Cleaners open this lid daily to fill tanks and reach filters. It closes the top of a robot on a plane that falls 22° to the front. Datum: centre of that plane; x across, v rearward along it, w square to it.

- Shuts into a collar's oval gutter, 462 wide, v −313 to 285, floor at w −12, onto two rubber feet with tops at w −6, x ±182, v −180
- A steel hinge arm under it, top at w 51, takes four 4.2 mm screws from below: x ±31, v 101 and 206
- Hinge axis at v 270, w 26; opens 80°; a gas spring acts on the arm
- Hinge bracket screws at x ±22, v 231 and 246 must be reachable from above with the lid shut
- A fixed camera block stands at the front edge up to w 40; it is 142 wide at its foot, below w −9, and narrows from 129 at w −6 to 102 at its top
- 22 mm beacon at v 149
- Small things may be laid on top
- Height up to w 80; splashes; 3,000 a year

A large, light shell that is lifted by hand every day suits injection-moulded ABS with 3 mm walls. It is a rounded dome, drawn straight up, and its sides lean in for draft.

The lower edge ends at w −6, on the feet and 6 mm above the gutter's floor, so water can run along under it to the front. At the back it needs a lip to do so: there the gutter's floor falls forward to the collar's open mouth, and what splashes in behind the lid or through its rear openings runs into the robot. The collar's designer is asked for a lip along the rear half of that mouth, 5 mm high and 2 mm thick; until the collar has it, water still gets in there, and the two must not be made. The lip's top, at w −7, is 1 mm below the lid's edge. The lip can't stop all of it: on this slope a drop falls 0.4 mm forward for each mm of w, so one that enters a driver's opening at v 230, w 58 comes down at v 204, ahead of the mouth's rear edge at v 214. So a rubber flap covers the lid's rear openings down to w 40, and is lifted for the driver. It is EPDM, 2 mm thick and 140 mm wide, glued to the flat top from v 190 to 205 and slit for the arm. It is moulded to the curve of the lid's back, as a flat sheet would stand off it. What drips from its edge into the openings, at v 236 or further back, comes down at v 217 or further back, behind the lip. The flap is a part of its own and still has to be drawn: the model below is the lid's moulding alone. The front is notched, 135 mm wide at the lower edge and narrowing to 104 mm at w 42, 1.5 mm clear of the camera block on each side, measured square to the block's faces. Both turn in just above the lid's edge: at w 0 the notch is 126.3 mm wide and the block 123.2 mm, which leaves 1.55 mm a side, or 1.5 mm square to faces that lean 15°.

The arm takes the hinge loads. Four cored bosses meet it at w 51, and slots in the rear wall let the hinge through. Two long openings above the bracket let a driver reach its screws with the lid shut. The beacon has a 22.3 mm hole.

The top has a tray, 232 × 148 mm and 6 mm deep. On a 22° slope its edge and twelve low ribs across it keep things from sliding off. A raised bar stands ahead of it.

The model, in CadQuery:

```python
"""Lid."""

import math
import cadquery as cq

SIDES = (1, -1)
FAR = 600
PILOT = 3.4
WALL = 3
PANEL_HOLE = 22.3
LID_LOW, LID_TOP = -6, 64
LID = [(-22, 0, 229.5, -325.5, 268, 15, 2.1), (55, 0.45, 198, -241, 238, 0, 2.05), (LID_TOP, 1, 186, -221, 220, 0, 2.05)]
LID_NOTCH = [(72.5, -40), (72.5, -7.5), (64.5, -5), (52, 42)]
TRAY = (0, 12, 232, 148, 5)  # x, y, width, height, corner radius
TRAY_DEPTH, TRAY_RIBS = 6, 12
LEDGE = (0, -88, 258, 24, 8)
BEACON_V = 149
ARM_TOP = 51


def drafted(x, y, width, height, radius, *levels):
    """A rounded rectangle carried through levels (z, inset)."""
    sections = [
        cq.Sketch()
        .rect(width - 2 * inset, height - 2 * inset)
        .vertices()
        .fillet(radius - inset)
        .moved(cq.Location((x, y, z)))
        for z, inset in levels
    ]
    return cq.Workplane("XY").placeSketch(*sections).loft(ruled=True)


def oval(half, front, rear, mid, n, inset=0):
    """Points round a full oval, from the rear on, moved in by inset."""
    points = []
    for k in range(48):
        t = math.radians(90 + 7.5 * k)
        c, s = math.cos(t), math.sin(t)
        reach = rear - mid if s > 0 else mid - front
        r = (abs(c) ** n + abs(s) ** n) ** (-1 / n)
        normal = cq.Vector(
            math.copysign(abs(c) ** (n - 1), c) / half,
            math.copysign(abs(s) ** (n - 1), s) / reach,
            0,
        ).normalized()
        points.append(cq.Vector(half * r * c, mid + reach * r * s, 0) - normal * inset)
    return points


def ring(points, z):
    """A smooth level outline through the points, in four quarters."""
    count = len(points)
    quarter = count // 4
    points = [cq.Vector(p.x, p.y, z) for p in points]
    ways = [(points[(k + 1) % count] - points[k - 1]) * 0.5 for k in range(count)]
    edges = []
    for k in range(0, count, quarter):
        end = (k + quarter) % count
        edges.append(
            cq.Edge.makeSpline(
                points[k:k + quarter] + [points[end]],
                tangents=[ways[k], ways[end]],
                parameters=[float(i) for i in range(quarter + 1)],
                scale=False,
            )
        )
    return cq.Wire.assembleEdges(edges)


def lid_skin(inset):
    rings = [ring(oval(*sizes, inset=inset * (1.3 - drop)), w - drop * inset) for w, drop, *sizes in LID]
    return cq.Workplane(obj=cq.Solid.makeLoft(rings, True))


def tray(wall):
    return drafted(*TRAY, (LID_TOP - TRAY_DEPTH - wall, -wall), (LID_TOP + 1, -1.5 - wall))


def ledge(wall):
    return drafted(*LEDGE, (LID_TOP - 4, wall - 1), (LID_TOP + 4 - wall, wall + 1), (LID_TOP + 7 - wall, wall + 4))


def boss(pilot=PILOT, reach=55):
    """A screw boss standing on the origin, cored right through."""
    foot, core = 1.25 * pilot, pilot / 2 - reach * 0.01
    return (
        cq.Workplane("XZ")
        .polyline([
            (core + reach * math.tan(math.radians(0.6)), 0),
            (foot, 0),
            (foot + reach * math.tan(math.radians(0.5)), reach),
            (core, reach),
        ])
        .close()
        .revolve(360, (0, 0, 0), (0, 1, 0))
    )


# the outside, with the ribbed tray and the beacon's hole
ribs = (
    cq.Workplane("XY", origin=(0, TRAY[1], LID_TOP - TRAY_DEPTH))
    .rarray(1, TRAY[3] / (TRAY_RIBS + 1), 1, TRAY_RIBS)
    .rect(222, 4)
    .extrude(1.2, taper=math.degrees(math.atan2(0.8, 1.2)))
)
beacon = cq.Workplane("XY", origin=(0, BEACON_V, LID_TOP + 0.5)).circle(PANEL_HOLE / 2).extrude(-22.5)
outer = lid_skin(0).union(ledge(0)).cut(tray(0)).union(ribs).cut(beacon)

# the room inside, less the tray's walls and the arm's screw bosses
room = lid_skin(WALL).union(ledge(WALL)).cut(tray(WALL))
for v in (101, 206):
    for s in SIDES:
        room = room.cut(boss().translate((s * 31, v, ARM_TOP)))

below = cq.Workplane("XY", origin=(0, 0, LID_LOW)).rect(2 * FAR, 2 * FAR).extrude(-FAR)

notch = (
    cq.Workplane("XZ", origin=(0, -215, 0))
    .polyline(LID_NOTCH + [(-u, v) for u, v in reversed(LID_NOTCH)])
    .close()
    .extrude(FAR - 215)
    .edges("|Y")
    .filter(lambda e: abs(e.Center().z + 5) < 0.1)
    .fillet(6)
    .edges("|Y and >Z")
    .fillet(8)
)

result = outer.cut(room).cut(below).cut(notch)

for s in SIDES:
    # slots for the hinge
    slot = (
        cq.Workplane("XZ", origin=(0, FAR, 0))
        .polyline([(s * 24.5, -10), (s * 61.5, -10), (s * 58, ARM_TOP), (s * 28, ARM_TOP)])
        .close()
        .extrude(FAR - 215)
        .edges("|Y and >Z")
        .fillet(3)
    )
    # a driver reaches the hinge's screws through these, under a glued-on rubber flap
    access = drafted(s * 23, 255, 13, 61, 5, (LID_LOW - 1, -4), (LID_TOP + 1, 0))
    result = result.cut(slot).cut(access)
```
